- Foot of the spring strut in a guitar capo; it also holds a spare pick.
- Datum: centre of the rocking edge, y up along the strut.
- Below: a 5 mm thick ear with an upward-facing groove, R1.23 and 46°. The ear's top is 1.1 mm above the datum and its nose 3 mm in front; behind, it runs into the capo's spine. The strut rocks 7° on it and must not slide off sideways.
- Above: a steel screw with a hexagon head 5 mm across flats, 3 mm high, corners blunted to 5.5 mm. The head's upper face is at y = 7, where a nut turns just above it.
- Loads: 185 N down through the head; 0.4 N m that tries to turn the screw.
- Picks: 0.5 to 1.2 mm thick, pushed in from below by hand.
- Up to 15 mm thick; 150,000 a year.

One piece has to bear, key a screw and flex, and moulded acetal does all three. It is stiff enough for 185 N, slides well on metal and springs back.

The rocking edge is a 30-degree V with an R1.2 tip, so it has 8 degrees each way in the groove. Two skirts 5.4 mm apart straddle the ear and stop the strut from sliding off or turning. The space between them is open at the back, where the ear joins the spine.

The hexagon seat is 0.08 mm tighter than the head and 3 mm deep, so the screw presses in flush; 0.4 N m loads the acetal to an estimated 50 MPa.

In front, a slot 1.6 mm wide and nearly 10 mm deep leaves a finger 0.8 mm thick. Bumps near the mouth leave less than 0.5 mm, so thin picks are held; the finger bends along its length for thick ones. The slot's root is rounded 0.75 mm to spread that bending.

The part in FreeCAD (millimetres):

```python
"""Cap."""

from math import cos, radians, sin, tan
import FreeCAD as App
import Part
from FreeCAD import Vector

MOULD_DRAFT = 0.7
LOWER_EDGE = (1.2, 30)
CAP_T, SKIRT_GAP, CAP_ROOF, CAP_WALL, HEAD_GRIP = 9, 5.4, 2.2, 1, 0.08
CAP_BACK, CAP_FRONT, CAP_TOP, CAP_BOTTOM = -3.7, 6.8, 7, -3.7
CAP_TOP_R, CAP_HEEL_R, CAP_SMALL_R = 1.6, 3.7, 0.4
SLOT_X, FINGER_X, SLOT_TOP, SLOT_R = 4.4, 6, 6.1, 0.75  # the finger is one thin leaf that bends along its whole length
BLOCK_BUMP = [(4.1, CAP_BOTTOM), (5.2, -1.4), (SLOT_X, -0.4)]
FINGER_BUMP = [(5.8, 2.4), (FINGER_X, 1.2), (5.4, -0.5), (FINGER_X, -1.8)]
FINGER_TOE = [(5.6, -2.8), (5.6, CAP_BOTTOM), (7.3, CAP_BOTTOM), (7.3, -2.9), (CAP_FRONT, -2)]
HEAD_AF = 5
HEAD_H = 3


def round_off(radius, *corners):
    return [(Vector(x, y, 0), radius) for x, y in corners]


def section(outline, inset, z):
    """The rounded outline at height z, moved inwards by the inset."""
    arcs = []
    for i, (corner, radius) in enumerate(outline):
        back = (outline[i - 1][0] - corner).normalize()
        ahead = (outline[(i + 1) % len(outline)][0] - corner).normalize()
        middle = (back + ahead).normalize()
        half = back.getAngle(ahead) / 2
        centre = corner + middle * (radius / sin(half))
        reach = radius / tan(half)
        points = [corner + back * reach, centre - middle * radius, corner + ahead * reach]
        # the outline runs anticlockwise: outer corners tighten, inner ones widen
        outer = back.cross(ahead).z < 0
        scale = (radius - inset if outer else radius + inset) / radius
        arcs.append([centre + (p - centre) * scale + Vector(0, 0, z) for p in points])
    edges = []
    for i, arc in enumerate(arcs):
        edges.append(Part.LineSegment(arcs[i - 1][2], arc[0]).toShape())
        edges.append(Part.Arc(*arc).toShape())
    return Part.Wire(edges)


def slab(outline, thickness, taper):
    """A plate that is drafted both ways from its middle plane."""
    inset = thickness / 2 * tan(radians(taper))
    sections = [
        section(outline, inset, -thickness / 2),
        section(outline, 0, 0),
        section(outline, inset, thickness / 2),
    ]
    return Part.makeLoft(sections, True, True)


def vee(radius, angle, depth):
    """A V that points up, rounded about the origin."""
    slope = radians(angle / 2)
    apex = radius / sin(slope)
    half = (apex + depth) * tan(slope)
    x, y = radius * cos(slope), radius * sin(slope)
    sides = Part.makePolygon([Vector(-x, y, 0), Vector(-half, -depth, 0), Vector(half, -depth, 0), Vector(x, y, 0)])
    tip = Part.Arc(Vector(x, y, 0), Vector(0, radius, 0), Vector(-x, y, 0)).toShape()
    return Part.Face(Part.Wire(sides.Edges + [tip]))


def ear_room(depth=CAP_T):
    """The room between the cap's skirts, with the V edge standing in it."""
    left, right = CAP_BACK - CAP_WALL, SLOT_X - CAP_WALL
    height = CAP_ROOF + depth
    flare = height * tan(radians(MOULD_DRAFT))
    edge = vee(*LOWER_EDGE, CAP_ROOF).extrude(Vector(0, 0, 2 * CAP_T))
    edge = edge.translated(Vector(0, 0, -CAP_T)).rotated(Vector(0, 0, 0), Vector(0, 0, 1), 180)
    # drawn at its wide mouth, it narrows up to the roof
    z = SKIRT_GAP / 2
    room = Part.makeWedge(
        left - flare, -depth, -z - flare, -z, left,
        right + flare, CAP_ROOF, z + flare, z, right,
    ).cut(edge)
    # the edges of the roof, and the four long corners
    edges = [e for e in room.Edges if e.CenterOfMass.y > CAP_ROOF - 0.01 or e.Length > height - 0.01]
    return room.makeFillet(CAP_SMALL_R, edges)


def head_seat():
    """The screw's hexagon is keyed in it, and bears on its floor."""
    corner_r = (HEAD_AF - HEAD_GRIP) / 2 / cos(radians(30))
    floor = CAP_TOP - HEAD_H
    hexagon = [Vector(corner_r * cos(radians(a)), floor, corner_r * sin(radians(a))) for a in range(30, 390, 60)]
    # it runs out past the top
    seat = Part.Face(Part.makePolygon(hexagon + [hexagon[0]])).extrude(Vector(0, HEAD_H + 1, 0))
    edges = [e for e in seat.Edges if abs(e.tangentAt(e.FirstParameter).y) > 0.99]
    return seat.makeFillet(CAP_SMALL_R, edges)


shoulders, heel = [(CAP_FRONT, CAP_TOP), (CAP_BACK, CAP_TOP)], (CAP_BACK, CAP_BOTTOM)
bridge, finger = [(SLOT_X, SLOT_TOP), (FINGER_X, SLOT_TOP)], FINGER_BUMP + FINGER_TOE
outline = (
    round_off(CAP_TOP_R, *shoulders)
    + round_off(CAP_HEEL_R, heel)
    + round_off(CAP_SMALL_R, *BLOCK_BUMP)
    + round_off(SLOT_R, *bridge)
    + round_off(CAP_SMALL_R, *finger)
)

result = slab(outline, CAP_T, MOULD_DRAFT).cut(ear_room()).cut(head_seat())
Part.show(result)
```
